In this toy robot a cross shaft swings both arms. Each end carries a crank, and the two must stand exactly opposite. Please make one piece that fits both ends.

Measure outward along the shaft from the end of the gear hub that the crank butts against. The shaft is hexagon bar, 2 mm across flats, and reaches 11.9 mm. A rib with a 4.32 mm bearing hole stands from 3.25 to 4.55 mm. A nylon lever, 2.5 mm thick, lies from 17.9 to 20.4 mm. It pivots 18 mm above the shaft and has a slot 3.2 mm wide, from 11.1 to 24.9 mm below its pivot.

The lever should swing 15 degrees each way, at about 51 rpm. The push on the slot reaches 10 N when a child holds the arm. 200,000 a year.

The swing sets the throw: sin 15° × 18 mm = 4.7 mm. The pin is 3 mm thick and stays 0.7 mm clear of both ends of the slot. It is 3.3 mm long and passes right through the lever. With 10 N at the lever's middle, 1.65 mm out, it bends with 10 × 1.65/2.65 = 6 MPa, which is little.

The pin stands on a 14 mm disc, 0.4 mm short of the lever. A long hub joins it to the journal, 4.2 mm across, which turns in the rib; a 5.4 mm shoulder beyond the rib keeps the crank from moving inward.

The bore is a hexagon, 1.97 mm across flats, gripping the bar over 11.5 of its 11.9 mm; the rest is lead-in. One corner points at the pin. The bore is then the same seen from either end, so two identical cranks can sit exactly opposite.

Acetal suits it: stiff, slippery on nylon, and moulded complete without a slide.

The model, in OpenSCAD:

```openscad
// Crank. About z, from the end of its journal; the pin stands toward +x.

$fn = 96;

DRAFT = 1.0;
RIB_DRAFT = 0.5;
RIB_T = 1.3;
LEVER_X = 24;
CRANK_THROW = 4.7;
CRANK_PIN_D = 3;
CRANK_DISC_D = 14;
CRANK_BEARING_X = 10;
CRANK_SHOULDER_D = 5.4;
GEAR_HUB_D = 4.2;
HEX_AF = 2;  // the bar across its flats
HEX_GRIP = 0.03;  // how much smaller the bore is
CROWN_HUB_X = 6.1;

CRANK_FACE_X = LEVER_X - 0.4;
CRANK_GRIP = 11.9;

face = CRANK_FACE_X - CROWN_HUB_X;
shoulder = CRANK_BEARING_X + RIB_T / 2 + 0.3 - CROWN_HUB_X;
eps = 0.01;

// The radius of a round boss or hole of diameter d, a length further on; it narrows by the draft.
function drafted(d, length, draft) = d / 2 - length * tan(draft);

// The journal, its shoulder and the disc.
module body() {
    rotate_extrude()
        polygon([
            [0, 0],
            [drafted(GEAR_HUB_D, shoulder, RIB_DRAFT), 0],
            [GEAR_HUB_D / 2, shoulder],
            [CRANK_SHOULDER_D / 2, shoulder],
            [drafted(CRANK_SHOULDER_D, face - 2 - shoulder, -RIB_DRAFT), face - 2],
            [CRANK_DISC_D / 2, face - 2],
            [CRANK_DISC_D / 2, face],
            [0, face]
        ]);
}

module pin() {
    translate([CRANK_THROW, 0, 0])
        rotate_extrude()
            polygon([
                [0, face - 1],
                [CRANK_PIN_D / 2, face - 1],
                [CRANK_PIN_D / 2, face + 3],
                [CRANK_PIN_D / 2 - 0.3, face + 3.3],
                [0, face + 3.3]
            ]);
}

// A press fit on the hexagonal bar, with a lead-in at its lower end.
module hex_bore(end) {
    corner = HEX_AF / sqrt(3);
    translate([0, 0, -eps])
        cylinder(r = (HEX_AF - HEX_GRIP) / sqrt(3), h = end + 2 * eps, $fn = 6);
    translate([0, 0, -eps])
        cylinder(r1 = corner + 0.1 + eps * 0.4 / 0.6, r2 = corner - 0.3, h = 0.6 + eps);
}

// The wider bore beyond the grip, open at the face of the disc.
module relief() {
    length = face - CRANK_GRIP + eps;
    translate([0, 0, CRANK_GRIP])
        cylinder(r1 = (HEX_AF + 0.6) / 2, r2 = drafted(HEX_AF + 0.6, length, -DRAFT), h = length);
}

difference() {
    union() {
        body();
        pin();
    }
    hex_bore(CRANK_GRIP);
    relief();
}
```
